The bottom layer of a welded deck frame is a grid of 30 mm square tubes on 510 mm centres, which leaves square openings of 480 mm. Each of the nine middle openings needs a diagonal to keep it square when the deck is thrown sideways; 180 a year in all. The diagonal joins the two heavier tubes, which face each other across the opening, and ends near opposite corners. A few millimetres must stay free beside the other two tubes, so that its welds don't run into theirs. It may not stand above or below the grid. The worst sideways jolt puts 4 kN along it.

One diagonal has to work in both push and pull, so a rod or strap won't do. I use S235 square tube, 20 × 20 × 2, centred in the 30 mm depth of the grid; that leaves a 5 mm step above and below for the fillet welds.

To keep 4 mm clear at each corner, the tube runs at 42.8° and not at 45°. Both ends are sawn to that same angle, parallel to each other, so one saw setting does both and the piece can be turned end for end. On its axis it is 480/cos 42.8° = 654 mm long.

The area is 144 mm², so 4 kN gives 28 MPa. With pinned ends Euler's formula gives π² × 206,000 × 7,872/654² = 37 kN, but that is 260 MPa, above the steel's yield of 235 MPa, so the tube gives way sooner. Curve c of EN 1993-1-1, for cold-formed tube, leaves 0.57 of the yield load: 0.57 × 144 × 235 = 19 kN, nearly five times the load.

CAD program (FreeCAD, mm):

```python
"""Lower middle brace."""

import math
import FreeCAD as App
import Part
from FreeCAD import Vector

BAY = 510
LOWER_CHORD, WEB = (30, 30, 3), (20, 20, 2)
BRACE_GAP = 4


def tan(degrees):
    return math.tan(math.radians(degrees))


def sawn_prism(width, height, length, angle):
    x, y, z = width / 2, height / 2, length / 2
    rise = x * tan(angle)
    profile = Part.makePolygon([
        Vector(-x, -y, -z - rise),
        Vector(x, -y, -z + rise),
        Vector(x, -y, z + rise),
        Vector(-x, -y, z - rise),
        Vector(-x, -y, -z - rise),
    ])
    return Part.Face(profile).extrude(Vector(0, height, 0))


def sawn_tube(size, length, angle):
    """Along z about its middle."""
    width, height, wall = size
    outside = sawn_prism(width, height, length, angle)
    inside = sawn_prism(width - 2 * wall, height - 2 * wall, length, angle)
    return outside.cut(inside)


def brace_angle(span, side):
    """A brace lands on two chords that are span apart, in opposite corners of a bay that is side long."""
    room = side - 2 * BRACE_GAP
    return math.degrees(math.atan2(room, span) - math.asin(WEB[0] / math.hypot(span, room)))


def brace_cut(span, side):
    angle = brace_angle(span, side)
    return WEB, span / math.cos(math.radians(angle)), angle


LOWER_BAY = BAY - LOWER_CHORD[0]

result = sawn_tube(*brace_cut(LOWER_BAY, LOWER_BAY))
Part.show(result)
```
